We need a soft end stop between an actuator's piston and its end cover. It is touched at each homing run, slowly, and may then be pressed with up to 378 N by a stalled motor.

Take the floor of the cover's seat as datum. The seat is a 36 mm bore, 2.5 mm deep, with a groove 37.2 mm in diameter and 1.2 mm wide right at the floor. The piston's flat face, from 26 to 38 mm in diameter, must meet the stop 4 mm above the floor. A 24.96 mm rod slides through the middle and must not be touched. The stop has to stay in its seat when the piston leaves, with light grease about. Yearly need: 1,500.

A stop that is pressed and released many times wants an elastic, tough material, so this is a ring injection moulded in TPU.

It is 4 mm thick and stands 1.5 mm out of the seat, which is the travel it has before metal meets metal. The bore is 28 mm and leaves 1.5 mm round the rod. The working face runs from 28 to 36.2 mm, 413 mm², so 378 N presses it with 0.9 MPa.

The ring holds itself. Its body is 0.2 mm over the seat's diameter, and a bead 37 mm across and 1 mm long snaps into the groove at the floor. The bead reaches 0.5 mm a side behind the 36 mm mouth. The mould is gated at the bead, so the mark stays away from the face that the piston meets.

CAD program (build123d, mm):

```python
"""Front bumper. Its z runs from the face that the piston meets, at 0, to the floor of the seat, at 4."""

from build123d import *

BUMPER_T = 4
BUMPER_GRIP = 0.2  # oversize in its seat
BEAD_H = 0.5  # a bead snaps into a groove at the floor of the seat
BEAD_L = 1
FRONT_BUMPER_D = 36
FRONT_BUMPER_BORE = 28


def stepped(*steps, start=0):
    """Half the section of a round piece or bore: each step is (diameter, z where it ends)."""
    points, z = [(0, start)], start
    for d, end in steps:
        points += [(d / 2, z), (d / 2, end)]
        z = end
    with BuildSketch(Plane.XZ) as section:
        with BuildLine():
            Polyline(*points, (0, z), close=True)
        make_face()
    return section.sketch


seat_d = FRONT_BUMPER_D
bore = FRONT_BUMPER_BORE

with BuildPart() as piece:
    revolve(stepped((seat_d + BUMPER_GRIP, BUMPER_T - BEAD_L), (seat_d + 2 * BEAD_H, BUMPER_T)), Axis.Z)
    Hole(bore / 2)

result = piece.part
```
